A wafer aligner's rotor is a drum tube (87 mm bore) with a flat bar lying across its top, and this part ties tube, bar and hub together. Heights are from the bar's underside, in mm. The bar is 5 thick, with a 70 bore, three M3 threads on an 80 circle at 90, 210 and 330 degrees and a 3 mm dowel hole at 102. The hub sits at height 2 with a 16 pilot and three M3 threads on a 26 circle at 30, 150 and 270 degrees. Radial M3 screws hold the tube at height -4, at -12, 110 and 232 degrees. Two slider necks, 2 thick, pass through vertically, 7 behind the axis, and travel from 31.9 to 42.4 out on either side. Moving links leave room down to -8.5. A hand may press on the bar with 100 N, 84 out. 300 a year.

Bar, hub and tube must share one axis, so this is a turned piece whose steps are their pilots. The lower disc, 86.9 mm across and 8 deep, fits the tube with 0.1 mm of play, and its thickness gives the radial threads metal on both sides. A ring just under 70 mm centres the bar, and the 16 mm bore takes the hub.

Between ring and central collar a well goes down to 4 mm below the bar, which leaves a 4 mm web and removes about 40 g from the rotor. The hub stands on the collar.

The slots for the slider necks are 3.6 mm wide, 0.8 more than needed on each side, and run out at the rim. Bar screws come from below through plain holes; a pressed dowel sets the bar's angle. The bar also rests on the tube's edge, so the hand pulls the hardest-loaded screw with only some 35 N. Aluminium 6061, dyed black, keeps the rotor light.

CAD program (FreeCAD, mm):

```python
"""Drum roof. Its top is the dark ring round the hub."""

import math
import FreeCAD as App
import Part
from FreeCAD import Vector


def polar(radius, angle):
    return radius * math.cos(math.radians(angle)), radius * math.sin(math.radians(angle))


def ring_of(circle, count, first=0):
    return [polar(circle / 2, first + k * 360 / count) for k in range(count)]


def above(z, points):
    return [(Vector(x, y, z), Vector(0, 0, 1)) for x, y in points]


def radial(radius, z, angles):
    return [(Vector(*polar(radius, a), z), Vector(*polar(1, a), 0)) for a in angles]


PITCH = {2: 0.4, 2.5: 0.45, 3: 0.5, 4: 0.7, 5: 0.8, 6: 1, 8: 1.25}
CLEAR = {2: 2.4, 2.5: 2.9, 3: 3.4, 4: 4.5}
DOWEL = 3
PLAY = 0.04  # off the shaft of a pilot or running fit
TIGHT = 0.02  # off a hole that a dowel is pressed into
HEIGHT = 165
MINI_W = 12
BAR_Z = HEIGHT + 1
BAR_T = 5
RING_D, RING_BORE, RING_DEPTH, COLLAR_D, COLLAR_H = 70, 62, 9, 41, 6
DRUM_D = 92
DRUM_BORE = 87
DRUM_ROOF = 8
ROOF_PLAY = 0.1
DRUM_SCREW_ANGLES = (-12, 110, 232)
BAR_SCREWS = ring_of(80, 3, 90)
BAR_DOWEL = [polar(40, 102)]
HUB_Z = BAR_Z + BAR_T - RING_DEPTH + COLLAR_H
HUB_SLOT_ANGLE = 210
HUB_SCREWS = ring_of(26, 3, HUB_SLOT_ANGLE + 60)
HUB_PILOT, HUB_PILOT_L = 16, HUB_Z - BAR_Z + DRUM_ROOF
LINK_T = 2
SLIDER_Y = MINI_W / 2 + LINK_T / 2
SLOT_W = 3.6
SLOT_X = (31.2, 44)


def drilled(places, d, depth, point=False):
    tools = []
    for origin, way in places:
        inward = way * -1
        tools.append(Part.makeCylinder(d / 2, depth, origin, inward))
        if point:
            tip = d / 2 / math.tan(math.radians(59))
            tools.append(Part.makeCone(d / 2, 0, tip, origin + inward * depth, inward))
    return tools


def tapped(places, size, depth):
    """A blind thread; its core hole goes three pitches further."""
    core = drilled(places, size - PITCH[size], depth + 3 * PITCH[size], point=True)
    return core + drilled(places, size, depth)


def turned(profile):
    """A piece of revolution about z, from (diameter, z) or (diameter, z, chamfer) corners."""
    corners = [Vector(c[0] / 2, 0, c[1]) for c in profile]
    points = []
    for k, corner in enumerate(corners):
        if len(profile[k]) > 2:
            size = profile[k][2]
            for neighbour in (corners[k - 1], corners[(k + 1) % len(corners)]):
                along = neighbour - corner
                points.append(corner + along * (size / along.Length))
        else:
            points.append(corner)
    section = Part.Face(Part.makePolygon(points + [points[0]]))
    return section.revolve(Vector(0, 0, 0), Vector(0, 0, 1), 360)


RING_FLOOR = BAR_T - RING_DEPTH
ROOF_PROFILE = [
    (HUB_PILOT, -DRUM_ROOF), (DRUM_BORE - ROOF_PLAY, -DRUM_ROOF, 0.5), (DRUM_BORE - ROOF_PLAY, 0, 0.3), (RING_D - PLAY, 0), (RING_D - PLAY, BAR_T, 0.3), (HUB_PILOT, BAR_T),
]


def slider_slots(z0, z1, end):
    r = SLOT_W / 2
    x = SLOT_X[0] + r
    low, high = SLIDER_Y - r, SLIDER_Y + r
    arc = Part.Arc(Vector(x, high, z0), Vector(SLOT_X[0], SLIDER_Y, z0), Vector(x, low, z0)).toShape()
    sides = Part.makePolygon([Vector(x, low, z0), Vector(end, low, z0), Vector(end, high, z0), Vector(x, high, z0)])
    slot = Part.Face(Part.Wire([arc] + sides.Edges)).extrude(Vector(0, 0, z1 - z0))
    return [slot, slot.mirror(Vector(0, 0, 0), Vector(1, 0, 0))]


# turned so that the seam of the round faces falls in a slider slot
roof = turned(ROOF_PROFILE).rotated(Vector(0, 0, 0), Vector(0, 0, 1), 10)

pocket = Part.makeCylinder(RING_BORE / 2, RING_DEPTH, Vector(0, 0, RING_FLOOR))
collar = Part.makeCylinder(COLLAR_D / 2, COLLAR_H, Vector(0, 0, RING_FLOOR))
roof = roof.cut(pocket.cut(collar))

roof = roof.cut(slider_slots(-DRUM_ROOF, BAR_T, DRUM_D / 2))
roof = roof.cut(drilled(above(0, BAR_SCREWS), CLEAR[3], DRUM_ROOF))
roof = roof.cut(drilled(above(0, BAR_DOWEL), DOWEL - TIGHT, DRUM_ROOF))
roof = roof.cut(drilled(above(RING_FLOOR + COLLAR_H, HUB_SCREWS), CLEAR[3], HUB_PILOT_L))
roof = roof.cut(tapped(radial(DRUM_BORE / 2, -DRUM_ROOF / 2, DRUM_SCREW_ANGLES), 3, 6.5))

result = roof.removeSplitter()
Part.show(result)
```
